- Lies on top of a robot's arm and guides a hose that is drawn out as the wrist moves, and pulled back by a spring.
- Inside slides a collar of 93.4 mm diameter and 200 mm length, with a stroke of 270 mm. The coil spring round its nose is 93 mm in diameter.
- A plastic end piece enters each end by 25 mm, with a 93.4 mm spigot. It has two opposite M4 threads, 12 mm in from the tube's end.
- Two hinged clamps of 100 mm bore, each 32 mm wide, hold the tube. Their centres are 440 mm apart.
- The spring pushes on an end piece with up to 500 N.
- It rides on the moving arm, in wood dust.
- 500 a year.

Standard tube does this job with two cuts and four holes. The clamps set 100 mm outside. A 3 mm wall leaves 94 inside, so collar and end pieces have 0.6 mm of play.

The length follows from what must fit in: 200 mm of collar, 270 of stroke and 25 at each end make 520 mm. That is 80 mm more than the clamps' spacing, so the end screws can sit outside the clamps.

Each end has two opposite 4.5 mm holes, 12 mm from the edge. The spring's 500 N is shared by two M4 screws, and each presses on the wall with 250 / (4 × 3) = 21 MPa. That is little even for 6063-T6, which weighs a third of steel on an arm that has to swing it. The tube is sawn, drilled in a jig and powder coated with its ends plugged, since 0.1 mm of powder on the wall of the bore would take 0.2 of the 0.6 mm of play.

CAD program (build123d, mm):

```python
"""Guide tube."""

import math
from collections import namedtuple
from build123d import *

DRAFT = 1.5
LEAD = 0.6  # lead-in chamfer
SEAL_LEAD = 20
CLEARANCE = {3: 3.2, 4: 4.5, 5: 5.5, 6: 6.6, 8: 9, 10: 11, 12: 13.5, 16: 17.5, 24: 25}
Clamp = namedtuple("Clamp", "bore height screws")
TUBE_CLAMP = Clamp(100, 84, 142)
GUIDE_L = 520
GUIDE_WALL = 3
X = Vector(1, 0, 0)
Y = Vector(0, 1, 0)
DRILL_POINT, HSS_POINT = (0.5 / math.tan(math.radians(angle / 2)) for angle in (140, 118))
Holes = namedtuple("Holes", "face spots d depth through thread pitch thread_depth reamed point", defaults=(False, 0, 0, 0, False, DRILL_POINT))  # drilled from the face inward
Seat = namedtuple("Seat", "face d height fit spigot", defaults=(False, 0))  # a round cut that stands on the face, round a spigot if there is one
Groove = namedtuple("Groove", "face bore d height")
Keyway = namedtuple("Keyway", "face key")  # the face is the shaft's crown
Taper = namedtuple("Taper", "face start d angle", defaults=(SEAL_LEAD,))  # leads from the diameter start, on the face, onto a shaft or into a bore of d
Bolts = namedtuple("Bolts", "face spots size grip length")  # the face is the joint, and looks toward the heads
FLAT_CORNER = 10


def at(origin, way, x_dir=None):
    """The plane at origin that looks along way."""
    return Plane(origin, x_dir=x_dir or (Y if abs(Vector(way).X) > 0.9 else X), z_dir=way)


def outline(points):
    """A face through (u, v) corners; a third number rounds that corner."""
    face = Face(Wire.make_polygon([(p[0], p[1], 0) for p in points]))
    for u, v, *radius in points:
        if radius:
            face = face.fillet_2d(radius[0], [face.vertices().sort_by_distance((u, v, 0))[0]])
    return face if face.normal_at().Z > 0 else -face


def spun(points, plane=Plane.XY):
    """A solid of revolution through (radius, height) corners, about the plane's normal."""
    return Solid.revolve(plane.location * (Plane.XZ * outline(points)), 360, Axis(plane.origin, plane.z_dir))


def tube(d, bore, low, high, plane=Plane.XY):
    return spun([(bore / 2, low), (d / 2, low), (d / 2, high), (bore / 2, high)], plane)


def pad(plane, w, l, height, radius, draft=DRAFT):
    """A block with round corners that tapers from the plane."""
    less = 2 * abs(height) * math.tan(math.radians(draft))
    foot, top = (outline([(i * (w - k) / 2, j * (l - k) / 2, radius) for i, j in ((-1, -1), (1, -1), (1, 1), (-1, 1))]).outer_wire() for k in (0, less))
    return Solid.make_loft([plane * foot, plane.offset(height) * top], ruled=True)


def cuts(feature):
    """What a machined feature takes away."""
    f = feature
    if isinstance(f, Holes):
        r = f.d / 2
        mouth = [(f.thread / 2, 0), (f.thread / 2, -f.thread_depth)] if f.thread else [(r + LEAD, 0), (r, -LEAD)] if f.reamed else [(r, 0)]
        core = [] if f.thread and f.through else [(r, -f.thread_depth), (r, -f.depth)] if f.thread else [(r, -f.depth)]
        shape = [(0, 0), *mouth, *core, (0, -f.depth - (0 if f.through else f.point * f.d))]
        return [spun(shape, f.face.shift_origin(f.face.from_local_coords(spot))) for spot in f.spots]
    if isinstance(f, Seat):
        r, s = f.d / 2, f.spigot / 2
        wall = [(r, f.height - LEAD), (r + LEAD, f.height)] if f.fit and not s else [(r, f.height)]
        middle = [(s - LEAD, f.height), (s, f.height - LEAD)] if f.fit and s else [(s, f.height)]
        return [spun([(s, 0), (r, 0), *wall, *middle], f.face)]
    if isinstance(f, Groove):
        return [tube(f.d, 0, 0, f.height, f.face)]
    if isinstance(f, Taper):
        r = (f.d + math.copysign(1, f.d - f.start)) / 2
        return [spun([(f.start / 2, 0), (r, 0), (r, -abs(r - f.start / 2) / math.tan(math.radians(f.angle)))], f.face)]
    if isinstance(f, Keyway):
        with BuildSketch(mode=Mode.PRIVATE) as slot:
            SlotOverall(f.key.l, f.key.w)
        return [Solid.extrude(f.face.offset(-f.key.sunk) * slot.face(), f.face.z_dir * f.key.h)]
    return [pad(f.face, f.w, f.l, f.height, FLAT_CORNER, 0)]


def machine(features):
    """Cuts the named features, one after the other, from the part that is being built."""
    for group in features.values():
        add([cut for f in (group if isinstance(group, list) else [group]) for cut in cuts(f)], mode=Mode.SUBTRACT)


GUIDE_BORE = TUBE_CLAMP.bore - 2 * GUIDE_WALL
MOUTH_BOLTS = [Bolts(at((side * GUIDE_BORE / 2, 0, -12), X * side), [(0, 0)], 4, GUIDE_WALL, 12) for side in (-1, 1)]
MOUTH_ENDS = [Rot(180, 0, 0), Pos(0, 0, GUIDE_L)]
GUIDE_CUTS = {"screws": [Holes(Plane(end * b.face.location).offset(GUIDE_WALL), b.spots, CLEARANCE[b.size], GUIDE_WALL + 1, True) for end in MOUTH_ENDS for b in MOUTH_BOLTS]}
d = TUBE_CLAMP.bore
bore = GUIDE_BORE
length = GUIDE_L
features = GUIDE_CUTS

with BuildPart() as piece:
    with BuildSketch():
        Circle(d / 2)
        Circle(bore / 2, mode=Mode.SUBTRACT)
    extrude(amount=length)
    machine(features)

result = piece.part
```
